A toy robot's left forearm is made as two half-shells, and this is the inner one. Datum: the elbow axis on the plane between the halves, arm hanging; mm.

- Upper arm: its cheek, a disc 15 in diameter about the axis, stands 7.8 from the plane, with a pivot of 7.6 in diameter. Round the pivot a thrust face of 10.4 in diameter stands 7.62 from the plane. There is room for a barrel 19.5 in diameter. Outside the disc, the arm's lower edge is level behind the axis and rises at 45° ahead. The elbow must bend forward from 0 to 100° and stop there.
- Hand: wrist axis vertical. A peg of 5.4 enters from below at 37.5 down. Its head, 7.6 in diameter, lies 33.5 to 35.5 down, with a rubber ring of 1.5 cord round it. The hand turns all round, stiffly, and must not pull out.
- Outer half: locating pin of 2, 7 behind and 13 down; screw post 27.5 down, with a spigot of 4.2 in diameter that stands 1 past the plane. The screw, 2.3 with a head of 4.4, enters from the inner half.
- 100,000 a year.

The wrist peg has a head, so the forearm must close round it. Each half therefore holds half of the socket. The neck of the socket is 5.7 mm and keeps the 7.6 mm head in. Above it, a groove 10.1 mm across leaves 1.25 mm for the 1.5 mm ring. That squeeze gives the stiff turning.

The elbow end is a barrel 19 mm across, reaching 7.6 mm from the seam, with a 7.9 mm bore. Below it the shell ends in two stop faces. One is level behind the axis and meets the upper arm when straight. The other lies 55° below level ahead, and meets the 45° edge after 100°.

The shell is 1.7 mm ABS, up to 12 mm deep and scooped in on the inner face toward the wrist. A tube carries the screw's head, and a socket beside it takes the pin. Moulding it off the seam needs no slides.

CAD program (build123d, mm):

```python
"""Left inner forearm."""

from functools import cache
from itertools import pairwise
from math import acos, cos, radians, sin, tan
from build123d import *

def rect(u0, u1, v0, v1, radius=0):
    return [(u0, v0, radius), (u1, v0, radius), (u1, v1, radius), (u0, v1, radius)]


WALL = 1.7
DRAFT = 1
PIN_DRAFT = 0.7
CORE_DRAFT = 0.55
GROOVE = 0.6  # depth of panel lines and vents
PAST = 4  # how far a half's body runs past its seam before it is trimmed
SLIP = 0.1  # on the diameter of a peg that only locates
PLAY = 0.3  # on the diameter of a free pivot
PILOT, CLEAR, COUNTERBORE = 1.9, 2.6, 4.8  # pilot and clearance holes
POST_D, TUBE_D, SPIGOT_D, SPIGOT_H = 5, 7, 4.2, 1
SEAT = 2.6  # from the seam to the face under a screw's head
PEG_D, PEG_H, PEG_POST_D = 2, 3, 4.2
WRIST_GLAND = 1.25
FOREARM = 37.5
ELBOW_RANGE = (0, 100)
ARM_PIN_D = 7.6
BARREL_U = 7.6
BARREL_R = 9.5
CHEEK_R = 7.5
ELBOW_OPEN = 45  # the upper arm's front edge, above the elbow
FOREARM_RINGS = [[(u, y, z + u * slope) for u, y in ring] for z, slope, ring in [
    (-FOREARM + 0.1, 0.02, [(0, -8.2), (4.8, -7.6), (7.4, -5.2), (7.7, 0), (7.4, 5.6), (4.8, 8), (0, 8.6)]),
    (-27, 0, [(0, -10.4), (6.8, -9.7), (10.2, -6.4), (10.7, 0), (10.2, 7), (6.8, 10.4), (0, 11.1)]),
    (-15, 0, [(0, -11.5), (7.8, -10.8), (11.5, -7), (12, 0), (11.5, 8), (7.8, 11.8), (0, 12.5)]),
    (3, 0, [(0, -10.6), (7.8, -10), (10.4, -7), (10.8, 0), (10.4, 7), (7.8, 9.9), (0, 10.5)])]]
FOREARM_SCOOP = [(-13, -23.5), (-8, -29), (-6.9, -39), (-13, -39)]
FOREARM_SCREW, FOREARM_VENTS = (0, -27.5), (-14.5, -20, -25.5)
FOREARM_PIN = (7, -13)
WRIST_D, WRIST_HEAD_D, WRIST_HEAD = 5.4, 7.6, (2, 4)  # the peg, its head, and from where to where the head stands


def spot(axis, u, v, h):
    """The point at h along an axis; u and v are y, z for X, then x, z for Y, and x, y for Z. h may be a function of u and v."""
    h = h(u, v) if callable(h) else h
    return Vector({"X": (h, u, v), "Y": (u, h, v), "Z": (u, v, h)}[axis])


def lean(length, angle=DRAFT):
    return abs(length) * tan(radians(angle))


def polar(at, radius, angle):
    return at[0] + radius * cos(radians(angle)), at[1] + radius * sin(radians(angle))


def inset(points, depth):
    """An outline moved inward by one depth, or by one for each corner. A corner is (u, v) or (u, v, radius)."""
    flat = [Vector(p[0], p[1]) for p in points]
    sense = 1 if sum(a.cross(b).Z for a, b in zip(flat, flat[1:] + flat[:1])) > 0 else -1
    moved = []
    for i, p in enumerate(flat):
        d = depth[i] if isinstance(depth, (list, tuple)) else depth
        before, after = (p - flat[i - 1]).normalized(), (flat[(i + 1) % len(flat)] - p).normalized()
        q = p + Vector(0, 0, sense).cross(before + after) * (d / (1 + before.dot(after)))
        radius = points[i][2] if len(points[i]) > 2 else 0
        convex = 1 if before.cross(after).Z * sense > 0 else -1
        moved.append((q.X, q.Y, radius and max(radius - convex * d, 0.2)))
    return moved


def stroke(line, width):
    """The outline of a band along an open line."""
    flat = [Vector(*p) for p in line]
    ways = [(b - a).normalized() for a, b in pairwise(flat)]
    across = [Vector(0, 0, 1).cross(a + b) * (width / 2 / (1 + a.dot(b))) for a, b in zip(ways[:1] + ways, ways + ways[-1:])]
    return [(q.X, q.Y) for q in [p + n for p, n in zip(flat, across)] + [p - n for p, n in zip(flat, across)][::-1]]


def slot(a, b, width):
    """The outline of a slot with rounded ends, from a to b over all."""
    return [(*p, 0.45 * width) for p in stroke([a, b], width)]


def outline(axis, points, h):
    """The closed wire of an outline, with its corners rounded."""
    flat, corners = [Vector(p[0], p[1]) for p in points], []
    for i, p in enumerate(flat):
        radius = points[i][2] if len(points[i]) > 2 else 0
        a, b = (flat[i - 1] - p).normalized(), (flat[(i + 1) % len(flat)] - p).normalized()
        half = acos(max(-1, min(1, a.dot(b)))) / 2
        arc = [p + a * (radius / tan(half)), p + (a + b).normalized() * (radius / sin(half) - radius), p + b * (radius / tan(half))] if radius else [p]
        corners.append([spot(axis, q.X, q.Y, h) for q in arc])
    edges = []
    for this, following in zip(corners, corners[1:] + corners[:1]):
        edges += [Edge.make_three_point_arc(*this)] if len(this) > 1 else []
        edges.append(Edge.make_line(this[-1], following[0]))
    return Wire(edges)


def tiers(axis, points, *levels):
    """An outline carried along an axis through levels of (height, inset): drafted walls with chamfers."""
    return Solid.make_loft([outline(axis, inset(points, depth), h) for h, depth in levels], ruled=True)


def prism(axis, points, start, end, draft=DRAFT):
    """An outline, at its true size at start, extruded to end. It narrows by the draft, or widens if that is negative."""
    if not draft:
        return Solid.extrude(Face(outline(axis, points, start)), spot(axis, 0, 0, end - start))
    return tiers(axis, points, (start, 0), (end, lean(end - start, draft)))


def turned(axis, at, profile, side=1):
    """A profile of (radius, height) revolved about an axis through at."""
    section = Face(Wire.make_polygon([spot(axis, *polar(at, r, 40), side * h) for r, h in profile]))
    return Solid.revolve(section, 360, Axis(spot(axis, *at, 0), spot(axis, 0, 0, 1)))


def peg(axis, at, d, start, end, draft=0):
    """A round of diameter d at start. It narrows by the draft toward end, or widens if that is negative."""
    return turned(axis, at, [(0, start), (d / 2, start), (d / 2 - lean(end - start, draft), end), (0, end)])


def half_space(axis, seam, side):
    return prism(axis, rect(-400, 400, -400, 400), seam, seam + side * 200, 0)


def sunk(tools, floor):
    """The parts of the tools that lie outside a floor: recesses of even depth in a curved skin."""
    return [solid for tool in tools for solid in tool.cut(floor).solids()]


def hollowed(rings, wall):
    """The rings of a sculpted body, each point moved inward by the wall."""
    area = lambda ring: sum((a.cross(b) for a, b in zip(ring, ring[1:] + ring[:1])), Vector()).normalized()
    middle = lambda ring: sum(ring, Vector()) / len(ring)
    sense = 1 if area(rings[0]).dot(middle(rings[1]) - middle(rings[0])) > 0 else -1
    moved = []
    for k, ring in enumerate(rings):
        caps = [area(ring) * (sense if k == 0 else -sense)] if k in (0, len(rings) - 1) else []
        moved.append([])
        for i, p in enumerate(ring):
            normals = [(rings[k + up][i] - p).cross(ring[(i + on) % len(ring)] - p).normalized() * (up * on * sense)
                       for up in (-1, 1) if 0 <= k + up < len(rings) for on in (-1, 1)] + caps
            shift = Vector()
            for _ in range(12):
                shift += sum((n * (wall - shift.dot(n)) for n in normals), Vector()) / len(normals)
            for n in caps:
                shift += n * (wall - shift.dot(n))
            moved[-1].append(p + shift)
    return moved


def sculpt(rings, corners, creases=(), wall=0):
    """A solid lofted through closed rings of points, the first and last of them flat. Each ring is smooth but at the points
    numbered in corners, and the loft is smooth but at the rings numbered in creases. With a wall: the body that far inside."""
    count = len(rings[0])
    chords = [sum((ring[(i + 1) % count] - ring[i]).length for ring in rings) / len(rings) for i in range(count)]
    wires = []
    for ring in hollowed(rings, wall) if wall else rings:
        runs = [(a, b, [ring[i % count] for i in range(a, b + 1)]) for a, b in pairwise([*corners, count])]
        wires.append(Wire([Edge.make_spline(run, parameters=[sum(chords[a:i]) for i in range(a, b + 1)]) if b - a > 1 else Edge.make_line(*run)
                           for a, b, run in runs]))
    faces = [Face(wires[0]), Face(wires[-1])]
    for a, b in pairwise([0, *creases, len(rings) - 1]):
        faces += Shell.make_loft(wires[a:b + 1], ruled=b - a == 1).faces()
    return Solid(Shell(faces)).fix()


def half_body(axis, rings, corners, creases=(), wall=0):
    """The same for a moulded half, whose rings run from seam to seam: both ends are carried on past the seam."""
    way = spot(axis, 0, 0, 1)
    past = lambda end, near: end + (end - near) * (PAST / abs((end - near).dot(way)))
    rings = [[past(ring[0], ring[1]), *ring, past(ring[-1], ring[-2])] for ring in rings]
    return sculpt(rings, [0, *(i + 1 for i in corners), len(rings[0]) - 1], creases, wall)


def post(axis, at, seam, side, depth, d=POST_D, pilot=PILOT, reach=45):
    """A screw post that stands from the shell's wall up to the seam; its pilot hole is depth deep."""
    profile = [(pilot / 2, -PAST / 8), (d / 2, -PAST / 8), (d / 2 + lean(reach, PIN_DRAFT), reach), (0, reach), (0, depth),
               (pilot / 2 - lean(depth, CORE_DRAFT), depth)]
    return turned(axis, at, profile, side).translate(spot(axis, 0, 0, seam))


def spigot(axis, at, seam, side):
    """The tip of a screw post, which crosses the seam and centres the other half."""
    profile = [(PILOT / 2 + 0.15, 0), (SPIGOT_D / 2, 0), (SPIGOT_D / 2, 0.3 - SPIGOT_H), (SPIGOT_D / 2 - 0.3, -SPIGOT_H), (PILOT / 2 + 0.15, -SPIGOT_H)]
    return turned(axis, at, profile, side).translate(spot(axis, 0, 0, seam))


def tube(axis, at, seam, side, reach=45):
    """The tube that carries a screw's head down to the seam, with a recess for the spigot."""
    recess = SPIGOT_D / 2 + 0.05
    profile = [(recess, -PAST / 8), (TUBE_D / 2, -PAST / 8), (TUBE_D / 2 + lean(reach, PIN_DRAFT), reach), (0, reach), (0, SEAT + 1), (CLEAR / 2, SEAT + 1),
               (CLEAR / 2, SPIGOT_H), (recess, SPIGOT_H)]
    return turned(axis, at, profile, side).translate(spot(axis, 0, 0, seam))


def counterbore(axis, at, seam, side):
    return peg(axis, at, COUNTERBORE, seam + side * SEAT, seam + side * 45, -PIN_DRAFT)


def dowel(axis, at, seam, side, d=PEG_D, long=PEG_H):
    """A moulded pin that leaves the half on that side at the seam, with a lead-in. Long ones have draft."""
    tip = d / 2 - (lean(long, PIN_DRAFT) if long > 6 else 0)
    return turned(axis, at, [(0, 0), (d / 2, 0), (tip, 0.4 - long), (tip - 0.4, -long), (0, -long)], side).translate(spot(axis, 0, 0, seam))


def dowel_post(axis, at, seam, side, d=PEG_POST_D, reach=45):
    """The post under a moulded pin, or round its socket."""
    return peg(axis, at, d, seam - side * PAST / 8, seam + side * reach, -PIN_DRAFT)


def dowel_socket(axis, at, seam, side):
    return peg(axis, at, PEG_D + SLIP, seam - side, seam + side * (PEG_H + 0.6))


def leg_body(rings, side, corners, creases, wall=0):
    return half_body("X", [[Vector(side * u, y, z) for u, y, z in ring] for ring in rings], corners, creases, wall)


def forearm_body(side, wall=0):
    return leg_body(FOREARM_RINGS, side, [1, 2, 4, 5], [], wall)


def elbow_sector(side, wall=0):
    """What the upper arm sweeps: the forearm ends at its two faces, which are the elbow's stops."""
    front = polar((0, 0), 25, 180 - ELBOW_OPEN + ELBOW_RANGE[1])
    return prism("X", inset([(0, 0), front, (-25, 20), (25, 20), (25, 0)], -wall), -side * (5 if wall else 0.001), side * 15, -PIN_DRAFT)


@cache
def forearm_skin(side):
    with BuildPart() as skin:
        add(forearm_body(side))
        add(half_space("X", 0, side), mode=Mode.INTERSECT)
        add(elbow_sector(side), mode=Mode.SUBTRACT)
        add(peg("X", (0, 0), 2 * CHEEK_R + 0.5, side * (BARREL_U - 0.3), side * 15, -DRAFT), mode=Mode.SUBTRACT)
        add(turned("X", (0, 0), [(0, 0), (BARREL_R, 0), (BARREL_R - 0.12, BARREL_U - 0.8), (BARREL_R - 0.9, BARREL_U), (0, BARREL_U)], side))
        if side > 0:
            add(sunk([prism("X", slot((0, z - 2.6), (5.4, z + 2.6), 1.6), 8, 15, 0) for z in FOREARM_VENTS], forearm_body(side, GROOVE)), mode=Mode.SUBTRACT)
        else:
            add(prism("Y", FOREARM_SCOOP, -15, 15, 0), mode=Mode.SUBTRACT)
            add(counterbore("X", FOREARM_SCREW, 0, side), mode=Mode.SUBTRACT)
    return skin.part


@cache
def forearm_room(side):
    with BuildPart() as room:
        add(forearm_body(side, WALL))
        add(elbow_sector(side, WALL - 0.2), mode=Mode.SUBTRACT)
        add(peg("X", (0, 0), 2 * (CHEEK_R + WALL) + 0.5, side * (BARREL_U - WALL - 0.2), side * 15, -DRAFT), mode=Mode.SUBTRACT)
        if side < 0:
            add(prism("Y", inset(FOREARM_SCOOP, -WALL), -15, 15, 0), mode=Mode.SUBTRACT)
        add([peg("X", (0, 0), 2 * (BARREL_R - WALL), -2 * side, side * (BARREL_U - WALL), DRAFT)])
        add(peg("X", (0, 0), ARM_PIN_D + PLAY, 0, side * 9))
        add(prism("X", rect(-12, 12, -FOREARM + 1, -FOREARM + WRIST_HEAD[1] + 0.9), -side * 3, side * 12, -PIN_DRAFT), mode=Mode.SUBTRACT)
        bore, gland, lip, floor, roof = (WRIST_D + PLAY) / 2, WRIST_HEAD_D / 2 + WRIST_GLAND, WRIST_HEAD_D / 2 + 0.3, WRIST_HEAD[0] - 0.2, WRIST_HEAD[1] - 0.1
        socket = [(0, -1), (bore, -1), (bore, floor - 0.05), (gland, floor + 0.05), (gland, roof), (lip, roof + 0.05), (lip, roof + 1.5), (0, roof + 1.5)]
        add(turned("Z", (0, 0), [(r, z - FOREARM) for r, z in socket]))  # for the wrist's peg and its ring
        add(post("X", FOREARM_SCREW, 0, side, 8) if side > 0 else tube("X", FOREARM_SCREW, 0, side), mode=Mode.SUBTRACT)
        add(dowel_post("X", FOREARM_PIN, 0, side, 3.8, 13), mode=Mode.SUBTRACT)
        if side < 0:
            add(dowel_socket("X", FOREARM_PIN, 0, side))
    return room.part


@cache
def forearm_half(side):
    with BuildPart() as half:
        add(forearm_skin(side))
        add(forearm_room(side), mode=Mode.SUBTRACT)
        if side > 0:
            add([spigot("X", FOREARM_SCREW, 0, side), dowel("X", FOREARM_PIN, 0, side)])
    return half.part


result = forearm_half(-1)
```
